We need 100 of these a year: the upright that carries a desktop robot arm's shoulder above its turntable. The datum is the turning axis and the turntable's top face, z = 0. That face is 25 mm across and has a 9 mm spigot, 1.4 mm high, with a screw head inside reaching 1.6 mm. Two M2 screws come up through it at y = ±8.7 and stand 3.4 mm proud.

The shoulder axis runs along y, at x = 8 and z = 31.6. A servo on the +y side presents a horn with its outer face at y = 0.3. The horn has a 7.6 mm hub and one arm 14 mm long and 1.5 mm thick, set on a 21-tooth spline in steps of 17°, and a central M2 thread 2 mm behind that face. A 5 mm recess in the face, 1.1 mm deep, has the centre screw's seat as its floor. The servo's collar ends at y = 4.7 and swings with the arm. The shoulder holds about 40 N mm in use and 180 N mm at stall.

Stall torque sets the strength check. A blade 4.6 mm thick and 17.5 mm wide at the foot sees 180 / (4.6 x 17.5² / 6) = 0.8 MPa. That is low enough to print it standing on its disc, with the layers across the bending, in solid PLA. Disc and blade are then one piece, with no joint at the foot.

The head is 24 mm across. The horn's 14 mm arm is longer than the head's radius, so its recess points down into the blade. The recess is 2 mm deep, and a 6 mm counterbore from the other face leaves a 1.2 mm web for the centre screw to clamp. A 4.7 mm pilot on the web fills the horn's recess, so the screw clamps 2.3 mm of plastic on the horn's own seat. The blade's back stays 2.4 mm clear of the servo's collar.

The disc is 25 mm across and 5 mm thick. A 9.3 mm socket, 2 mm deep, drops over the spigot and clears the screw head. Two 3 mm holes take brass inserts, since these screws carry the whole arm.

The model, in CadQuery:

```python
"""Shoulder post."""

import cadquery as cq
from math import acos, atan2, cos, degrees, dist, radians, sin, sqrt

FIT = 0.15  # a side, where a printed pocket locates a part
LEAD_IN, EDGE = 0.4, 0.5  # at the mouth of a fit; on the edges of the blade
HORN_TOP = 13.4
HORN_HUB_D = 7.6
HORN_SEAT, HORN_BORE = 12.3, 5
HORN_REACH = 14
HORN_ROOT_W = 5.4
HORN_TIP_D = 3.8
M2_CLEAR = 2.4
INSERT_D, INSERT_L = 3, 3
TABLE_D, TABLE_Z, LOWER_T, UPPER_T, TABLE_ROUND, TABLE_SEAM = 25, 30.6, 4.8, 5, 1.2, 0.5
TABLE_SCREWS = [(0, -8.7), (0, 8.7)]
SPIGOT_D = 9
SPIGOT_ROOM = 2
POST_W, POST_T, POST_HEAD_D, POST_KNEE = 17.5, 4.6, 24, 15
POST_FRONT_R, POST_BACK_R = 30, 10
SHOULDER_X, SHOULDER_Z = 8, 67
POST_HORN_ANGLE, POST_HORN_DEEP = 250, 2
CENTRE_BORE, CENTRE_WEB = 6, 1.2
HORN_Y = POST_T / 2 - POST_HORN_DEEP  # where the horn's outer face bears
JOURNAL_LEAD = 0.3


def polar(radius, angle, centre=(0, 0)):
    return (centre[0] + radius * cos(radians(angle)), centre[1] + radius * sin(radians(angle)))


def bearing(start, end):
    return degrees(atan2(end[1] - start[1], end[0] - start[0]))


def tangent(point, centre, radius, side):
    """Where a line from the point touches the circle."""
    return polar(radius, bearing(centre, point) + side * degrees(acos(radius / dist(point, centre))), centre)


def horn_outline(plane, reach, grow=0.0):
    """A horn's hub and its one arm, which points along the plane's x."""
    hub = HORN_HUB_D / 2 + grow
    tip, root_w, tip_w = reach - HORN_TIP_D / 2, HORN_ROOT_W / 2 + grow, HORN_TIP_D / 2 + grow
    # where the flank of the arm leaves the hub
    slope = (tip_w - root_w) / tip
    a, b, c = 1 + slope**2, root_w * slope, root_w**2 - hub**2
    x = (-b + sqrt(b**2 - a * c)) / a
    y = root_w + slope * x
    return (
        cq.Workplane(plane)
        .moveTo(x, -y)
        .lineTo(tip, -tip_w)
        .threePointArc((tip + tip_w, 0), (tip, tip_w))
        .lineTo(x, y)
        .threePointArc((-hub, 0), (x, -y))
        .close()
    )


axis = (SHOULDER_X, SHOULDER_Z - TABLE_Z - LOWER_T)
front, back = (-POST_W / 2, POST_KNEE), (POST_W / 2, POST_KNEE)

table = (
    cq.Workplane("XY")
    .circle(TABLE_D / 2)
    .extrude(UPPER_T)
    .edges(">Z")
    .fillet(TABLE_ROUND)
    .edges("<Z")
    .chamfer(TABLE_SEAM)
)

rim = tangent(back, axis, POST_HEAD_D / 2, 1), tangent(front, axis, POST_HEAD_D / 2, -1)
blade = (
    cq.Workplane("XZ")
    .polyline([rim[1], front, (front[0], UPPER_T), (back[0], UPPER_T), back, rim[0]])
    .threePointArc(polar(POST_HEAD_D / 2, 90, axis), rim[1])
    .close()
    .extrude(POST_T / 2, both=True)
)
blade = blade.edges(cq.selectors.NearestToPointSelector((front[0], 0, front[1]))).fillet(POST_FRONT_R)
blade = blade.edges(cq.selectors.NearestToPointSelector((back[0], 0, back[1]))).fillet(POST_BACK_R)

post = table.union(blade)
post = post.edges().filter(
    lambda e: e.Center().z > UPPER_T + EDGE and abs(e.Center().y) > POST_T / 4
).fillet(EDGE)

# the room for the horn; a pilot is left standing, so that the centre screw clamps on the horn's own seat
arm = polar(1, POST_HORN_ANGLE)
mouth = cq.Plane(origin=(axis[0], POST_T / 2, axis[1]), xDir=(arm[0], 0, arm[1]), normal=(0, -1, 0))
pocket = horn_outline(mouth, HORN_REACH, FIT).extrude(POST_HORN_DEEP)
funnel = horn_outline(mouth, HORN_REACH, FIT).offset2D(LEAD_IN, "intersection").extrude(LEAD_IN, taper=45)
pilot = (
    cq.Workplane("XZ", origin=(axis[0], HORN_Y, axis[1]))
    .circle(HORN_BORE / 2 - FIT)
    .extrude(-(HORN_TOP - HORN_SEAT))
    .faces(">Y")
    .edges()
    .chamfer(JOURNAL_LEAD)
)
post = post.cut(pocket.union(funnel).cut(pilot))

post = (
    post.copyWorkplane(cq.Workplane("XZ", origin=(axis[0], -POST_T / 2, axis[1])))
    .pushPoints([(0, 0)])
    .cboreHole(M2_CLEAR, CENTRE_BORE, POST_T - POST_HORN_DEEP - CENTRE_WEB, POST_T)
)

spigot = cq.Workplane("XY").circle(SPIGOT_D / 2 + FIT).extrude(SPIGOT_ROOM)
inserts = cq.Workplane("XY").pushPoints(TABLE_SCREWS).circle(INSERT_D / 2).extrude(INSERT_L + 1)
result = post.cut(spigot).cut(inserts)
```
